The front caster of a robot vacuum swivels on an upright steel stem. This part is the stem's lower bearing. It also keeps the caster in, yet lets users pull it out by hand to clear hair. Heights are above the floor.

- Stem: 4 mm in diameter, with a groove 3.2 mm across from 36 to 37.6. Its rounded tip bears on the chassis at 41, where a second bearing begins at 37.9.
- Chassis: a 6.92 mm bore from 30 to 32.5, then a bore that narrows to 6.7 at 37.9. The well's roof is at 30, with a 1.7 mm pilot hole 7.6 mm behind the axis.
- Caster fork: its top turns at 28.7.
- Load: 6 N upward through the tip, 8 mm off the axis, so about 6 N sideways here.
- Pull to remove: 10 to 20 N, many times over.
- 60,000 a year, unlubricated, in dust.

Dry running and repeated snapping both point to moulded acetal. The tip carries the weight, so the bush sees only the side force: 6 N on 4 x 3.5 mm is 0.4 MPa.

A 7 mm body presses into the chassis bore, and a 1 mm flange lies against the roof, 0.3 mm clear of the turning fork. The bore is 4.12 mm.

Two fingers, 1.8 mm wide and 0.9 mm thick, rise from the body. Their beads stand at radius 1.7 and drop into the stem's groove. Both are cut from a ring, so they are arched, and the 4 mm stem meets the corners of the beads first. To let it pass, each finger bends by 0.34 mm over 4.5 mm. The inner corners of its root lie 0.6 mm from the neutral axis, so the strain is 3 x 0.6 x 0.34/4.5² = 3 %, about the most that acetal bears again and again. Both flanks of the beads slope, so the stem goes in and out. With a modulus of 2800 MPa and a second moment of area of 0.12 mm⁴, each finger presses with 3 x 2800 x 0.12 x 0.34/4.5³ = 3.8 N. On the 45° upper flanks, with a friction of 0.2, the pull is 1.5 times the force of both, or about 11 N.

Wider fingers are more arched. At 2.8 mm each would bend by 0.44 mm, with its inner corners 0.85 mm from the neutral axis. The strain would be 3 x 0.85 x 0.44/4.5² = 5.5 %, nearly twice too far. Each would press with 10.5 N, and the pull of about 30 N would be 10 N more than the 20 N allowed. At 1.8 mm the 11 N that I expect is only just above the lower limit of 10 N; that has to be tested.

That pull would also draw the bush out of its bore, so the flange has an ear for a screw.

CAD program (build123d, mm):

```python
"""Caster bush. The stem's lower bearing. Its two fingers snap into the groove, and let go when the caster is pulled."""

import math
from build123d import *

DRAFT = 1
CORE_DRAFT = 0.6
BOSS = 4.8
HOLE = 2.4
CASTER_ROOF = 30
STEM_D = 4
STEM_GROOVE = (3.2, 36, 37.6)
SOCKET_D = 7
SOCKET_Z = CASTER_ROOF - 1
SOCKET_EAR = 7.6
FINGER_Z = 32.5
FINGER = (1.8, 0.9)  # width and thickness; a wider finger is more arched, and strained too far
FINGER_BEAD = (1.7, 37)
CUT, KEEP = Mode.SUBTRACT, Mode.INTERSECT
FAR = 200


def polar(r, degrees, at=(0, 0)):
    return at[0] + r * math.cos(math.radians(degrees)), at[1] + r * math.sin(math.radians(degrees))


def rects(length, width, *points, r=0):
    with BuildSketch() as sketch:
        with Locations(*points):
            RectangleRounded(length, width, r) if r else Rectangle(length, width)
    return sketch.sketch


def discs(d, *points):
    with BuildSketch() as sketch:
        with Locations(*points or [(0, 0)]):
            Circle(d / 2)
    return sketch.sketch


def link(a, ra, b, rb):
    """Two circles and the tangents between them."""
    way = math.degrees(math.atan2(b[1] - a[1], b[0] - a[0]))
    turn = math.degrees(math.acos((ra - rb) / math.dist(a, b)))
    a1, a2, b1, b2 = polar(ra, way + turn, a), polar(ra, way - turn, a), polar(rb, way + turn, b), polar(rb, way - turn, b)
    with BuildSketch() as sketch:
        with BuildLine():
            ThreePointArc(a1, polar(-ra, way, a), a2)
            Line(a2, b2)
            ThreePointArc(b2, polar(rb, way, b), b1)
            Line(b1, a1)
        make_face()
    return sketch.sketch


def merged(*outlines, less=(), within=None):
    with BuildSketch() as sketch:
        add(list(outlines))
        if less:
            add(list(less), mode=CUT)
        if within:
            add(within, mode=KEEP)
    return sketch.sketch


def prisms(outline, z0, z1, draft=DRAFT):
    """The outline, extruded from height z0 to z1; it narrows on the way."""
    faces = [face for part in (outline if isinstance(outline, list) else [outline]) for face in part.faces()]
    faces, rise = [face if face.normal_at().Z > 0 else -face for face in faces], Vector(0, 0, abs(z1 - z0))
    solids = [Solid.extrude_taper(face, rise, draft) if draft else Solid.extrude(face, rise) for face in faces]
    return [(solid if (solid.center().Z > 0) == (z1 > z0) else solid.mirror(Plane.XY)).moved(Pos(0, 0, z0)) for solid in solids]


def pad(outline, z0, z1, draft=DRAFT, mode=Mode.ADD):
    add(prisms(outline, z0, z1, draft), mode=mode)


def turned(*points, at=(0, 0)):
    """A section in radius and height, revolved about an upright axis."""
    with BuildPart() as body:
        with BuildSketch(Plane.XZ):
            Polygon(*points, align=None)
        revolve(axis=Axis.Z)
    return body.solid().moved(Pos(*at))


CASTER_BORE = STEM_D + 0.12

r, (width, t), (bead, z), top = CASTER_BORE / 2, FINGER, FINGER_BEAD, STEM_GROOVE[2]
with BuildPart() as socket:
    add(turned((r, FINGER_Z), (r, z - 0.8), (bead, z - 0.1), (bead, z + 0.15), (r, top - 0.1), (r, top), (r + t - 0.1, top), (r + t, FINGER_Z)))
    pad(rects(width, FAR, (0, 0)), FINGER_Z, top, CORE_DRAFT, KEEP)
    add(turned((r, SOCKET_Z), (SOCKET_D / 2 + 1, SOCKET_Z), (SOCKET_D / 2 + 1, CASTER_ROOF), (SOCKET_D / 2, CASTER_ROOF), (SOCKET_D / 2, FINGER_Z - 0.5), (SOCKET_D / 2 - 0.3, FINGER_Z), (r, FINGER_Z)))
    pad(merged(link((0, 0), SOCKET_D / 2 + 1, (SOCKET_EAR, 0), BOSS / 2), less=[discs(SOCKET_D), discs(HOLE, (SOCKET_EAR, 0))]), SOCKET_Z, CASTER_ROOF, 0)  # a screw keeps it in against that pull

result = socket.part
```
